- Keeps a small motor from sliding backward out of the gearbox neck that holds it. Distances run forward from the motor's rear face.
- Rear face: 15 mm over the motor's flats. A bearing boss stands out 2 mm in the middle, 10 across and 8.4 over flats that face the same way.
- Solder tags, 1.2 × 0.4 mm, on the rear face: 7 mm to each side of the centre and 5.8 mm toward one flat. Keep off them.
- Neck: two flat faces 17.2 mm apart, parallel to the motor's flats. Each has a hook 2.8 mm square and 0.5 high, centred 19.2 mm forward. The faces end 25 mm forward, where the gearbox's case steps out 0.8 mm.
- A heat-shrink sleeve then covers neck, motor and strap.
- Load: gear forces, under 1 N.
- Pushed on by hand, once.
- 10,000 a year.

Under 1 N asks little strength, so I look for the cheapest part that clips on and adds little under the sleeve. A strip of 0.5 mm PET, cut on a steel-rule die and bent hot into a U, does it. It is as thick as the hooks are high, so nothing stands proud, and it doesn't conduct near the tags.

The strip is 9.2 mm wide, but the boss needs a hole 10.2 mm across, which would cut it in two. So the end widens to a ring 16.4 mm across. That leaves 3.1 mm of material each side of the hole and still clears the tags by about 0.3 mm.

The legs lie 17.2 mm apart and run 24.1 mm forward. Each has a 3.4 mm square opening, 0.3 mm larger than the hook all round, so a strap cut slightly short still goes on. Beyond the opening 3.2 mm remains.

The part in build123d (millimetres):

```python
"""Motor strap. Lies on the motor's cap at z = 0; the legs run to +z."""

from build123d import *

CASE_FRONT = -26.3
NECK_T = 17.2
HOOK_X, HOOK_L, HOOK_W = -33.5, 2.8, 2.8  # the strap's hooks
CAN_L = 20
MOTOR_CAP_L = 5
MOTOR_END = CASE_FRONT - CAN_L - MOTOR_CAP_L
TAIL_D = 10
TAIL_FLATS = 8.4
STRAP_T, STRAP_W, STRAP_BEND, STRAP_END, STRAP_WEB = 0.5, 9.2, 1, -27.2, 3.1
HOOK_PLAY = 0.3  # round each hook, so that a strap cut short still goes on


def flatted(d, flats):
    """A circle with two flats, which face +y and -y."""
    with BuildSketch(mode=Mode.PRIVATE) as section:
        Circle(d / 2)
        Rectangle(d + 1, flats, mode=Mode.INTERSECT)
    return section.sketch


def strap_flat_end():
    """The part of the strap that lies on the motor's cap; x runs across the strap."""
    with BuildSketch(mode=Mode.PRIVATE) as end:
        Rectangle(STRAP_W, NECK_T - 2 * STRAP_BEND)
        add(flatted(TAIL_D + 0.2 + 2 * STRAP_WEB, NECK_T - 2 * STRAP_BEND - 0.8))
        add(flatted(TAIL_D + 0.2, TAIL_FLATS + 0.2), mode=Mode.SUBTRACT)
    return end.sketch


leg = STRAP_END - MOTOR_END
with BuildPart() as strap:
    with BuildSketch(Plane.YZ) as bent:
        with Locations((0, -STRAP_T)):
            Rectangle(NECK_T + 2 * STRAP_T, leg + STRAP_T, align=(Align.CENTER, Align.MIN))
        fillet(bent.vertices().group_by(Axis.Y)[0], STRAP_BEND + STRAP_T)
        with Locations((0, leg)):
            RectangleRounded(NECK_T, 2 * leg, STRAP_BEND, mode=Mode.SUBTRACT)
    extrude(amount=STRAP_W / 2, both=True)
    extrude(flatted(TAIL_D + 0.2, TAIL_FLATS + 0.2), amount=-STRAP_T, mode=Mode.SUBTRACT)
    extrude(strap_flat_end(), amount=STRAP_T, dir=(0, 0, -1))
    with Locations((0, 0, HOOK_X + HOOK_L / 2 - MOTOR_END)):
        Box(HOOK_W + 2 * HOOK_PLAY, 2 * NECK_T, HOOK_L + 2 * HOOK_PLAY, mode=Mode.SUBTRACT)

result = strap.part
```
